Resistors and diodes ride crosswise on a chain, under ten heads that cut them from their tapes. Strips of waste tape fall on both sides of the chain. The guide must keep the parts from shifting endways and keep the strips off their leads.

Datum: the chain's centre line and the left edge of a 540 mm module.

- Leads are 50.8 mm long over both ends and lie 17 to 18 mm above the datum. Their ends rub on the guide all day.
- Carriers are 34 mm wide and reach 23 mm up.
- Heads stand at 30 mm and every 54 mm after. A part needs the length from 25 mm left to 5 mm right of each head's axis free to fall through.
- Nothing may stand higher than 25 mm, where the heads begin.
- Below lies a plastic track, 52.2 mm at its widest, underside at -16 mm. It is held by M4 screws at 85 and 455 mm.
- 96 a year.

The part has to stand on both sides of the track and stay in line with it, so I make it a channel that the track sits in. The track's own screws hold both, through 4.5 mm holes in the floor.

The walls are 52.4 mm apart inside. That leaves 0.1 mm beside the track and 0.8 mm beyond each lead end. They rise to 20 mm, about 2 mm above the leads, so the ends run between them and the waste strips hang outside.

A strip could still drop across the wall. Between heads, each wall therefore has a tooth 16 mm long that slopes inward at 45 degrees. It roofs the last 2.7 mm of the lead and sheds the strip outward. The teeth end just under 25 mm high and leave 38 mm open at each head, from 31 mm left to 7 mm right of its axis.

It is 1 mm 5052, laser-cut and folded, 538 mm long. Hard anodising resists the rubbing lead ends.

CAD program (CadQuery, mm):

```python
"""Module lead guide. After each head two sloping teeth roof the leads' ends and shed the waste strips outward."""

import math

import cadquery as cq

HEADS = 10
HEAD_PITCH = 54
MODULE = HEADS * HEAD_PITCH
CLEAR = {3: 3.4, 4: 4.5, 5: 5.5, 6: 6.6, 8: 9, 10: 11, 12: 13}
TRACK_BASE = 16
LEAD_GUIDE_HALF = 26.2
LEAD_GUIDE_T = 1
LEAD_GUIDE_TOP = 20
SHEDDER = 3.5
SHEDDER_X = (7, 23)
MODULE_SECTION = {"x": (0, MODULE), "brackets": (85, 455)}
FEED_X = 30


def inset(span, by):
    return span[0] + by, span[1] - by


def span_of(section):
    return inset(section["x"], 1)


def lead_guide(left, right):
    """A channel round the upper track: the leads' ends run between its walls, and the waste tape hangs outside them."""
    length, height, t = right - left, LEAD_GUIDE_TOP + TRACK_BASE, LEAD_GUIDE_T
    inside = (
        cq.Workplane("XY", origin=(left, 0, -TRACK_BASE))
        .box(length, 2 * LEAD_GUIDE_HALF, height, centered=(False, True, False))
        .edges("|X and <Z")
        .fillet(t)
    )
    return (
        cq.Workplane("XY", origin=(left, 0, -TRACK_BASE - t))
        .box(length, 2 * (LEAD_GUIDE_HALF + t), height + t, centered=(False, True, False))
        .edges("|X and <Z")
        .fillet(2 * t)
        .cut(inside)
    )


HEAD_AT = [FEED_X + k * HEAD_PITCH for k in range(HEADS)]

eaves = LEAD_GUIDE_TOP + 0.6
tooth = [(LEAD_GUIDE_HALF - SHEDDER, eaves + SHEDDER), (LEAD_GUIDE_HALF, eaves), (LEAD_GUIDE_HALF, 0)]
slant = LEAD_GUIDE_T * math.sqrt(0.5)
outer_bend = (LEAD_GUIDE_HALF + LEAD_GUIDE_T, eaves + LEAD_GUIDE_T * math.tan(math.radians(22.5)))
outer = [(LEAD_GUIDE_HALF + LEAD_GUIDE_T, 0), outer_bend, (tooth[0][0] + slant, tooth[0][1] + slant)]
middle = sum(SHEDDER_X) / 2

teeth = (
    cq.Workplane("YZ", origin=(SHEDDER_X[0], 0, 0))
    .polyline(tooth + outer)
    .close()
    .extrude(SHEDDER_X[1] - SHEDDER_X[0])
    .edges(cq.selectors.NearestToPointSelector((middle, *tooth[1])))
    .fillet(LEAD_GUIDE_T)
    .edges(cq.selectors.NearestToPointSelector((middle, *outer_bend)))
    .fillet(2 * LEAD_GUIDE_T)
    .mirror("XZ", union=True)
)

part = lead_guide(*span_of(MODULE_SECTION))
for x in HEAD_AT:
    part = part.union(teeth.translate((x, 0, 0)))

holes = (
    cq.Workplane("XY", origin=(0, 0, -TRACK_BASE))
    .pushPoints([(x, 0) for x in MODULE_SECTION["brackets"]])
    .circle(CLEAR[4] / 2)
    .extrude(2, both=True)
)

result = part.cut(holes)
```
